A touch screen tilts by hand on two of these, one each side, so 2,000 a year. They are the bearing and also set the hinge's friction.

Start from the neck's side face. The neck has a seat 8 mm in diameter and 1.5 deep, then an M5 thread with 7 mm of usable length; the screw is M5 × 20. Outwards from the face come a friction washer, 1.5 mm thick, and a steel cheek, 3 mm thick with a reamed 8 mm bore, which turns by 55°. Then come four disc springs, 16 × 8.2 × 0.6 mm, 1.05 high when free, stacked back to back. Each gives 410 N at 0.34 mm of squeeze. The stack must press with about 370 N without any adjustment.

When someone forces the screen against its stop, the cheek bears with 370 N. It runs dry, indoors.

No adjustment means that a length must set the spring force. The bush is screwed solid against the bottom of its seat, and its flange stops at a fixed distance. For 370 N each disc needs about 0.3 mm of squeeze, so four take 4.2 − 1.2 = 3 mm. The shank is then 1.5 + 1.5 + 3 + 3 = 9 mm long.

Phosphor bronze runs dry against the steel cheek. At 370 N the pressure is 370 / (7.95 × 3) = 16 MPa, which is low for it. The shank is 7.95 mm, for a running fit in the 8 mm bore.

The flange is 16 mm across, to cover the discs, and 4 mm thick. That makes 13 mm in all and leaves the screw exactly its 7 mm of thread. A 5.3 mm hole clears the M5. It is turned and drilled from bar, parted off and faced to length.

CAD program (CadQuery, mm):

```python
"""Pivot bush. Screwed solid to the neck; its length sets the disc springs' squeeze.
z points outward from the neck; z = 0 is the flange's inner face, 7.5 mm out from the neck's side face."""

import cadquery as cq

FRICTION_T = 1.5
CHEEK_T = 3
SPRING_ROOM = 3
PIVOT_D, PIVOT_PILOT, PIVOT_FLANGE, PIVOT_FLANGE_T, PIVOT_HOLE = 8, 1.5, 16, 4, 5.3
PIVOT_SHANK, PIVOT_L = PIVOT_D - 0.05, PIVOT_PILOT + FRICTION_T + CHEEK_T + SPRING_ROOM

bush = (
    cq.Workplane("XY")
    .circle(PIVOT_FLANGE / 2)
    .extrude(PIVOT_FLANGE_T)
    .faces("<Z")
    .workplane()
    .circle(PIVOT_SHANK / 2)
    .extrude(PIVOT_L)
    .faces("<Z or >Z")
    .edges()
    .chamfer(0.3)
    .faces(">Z")
    .workplane()
    .hole(PIVOT_HOLE)
)

result = bush
```
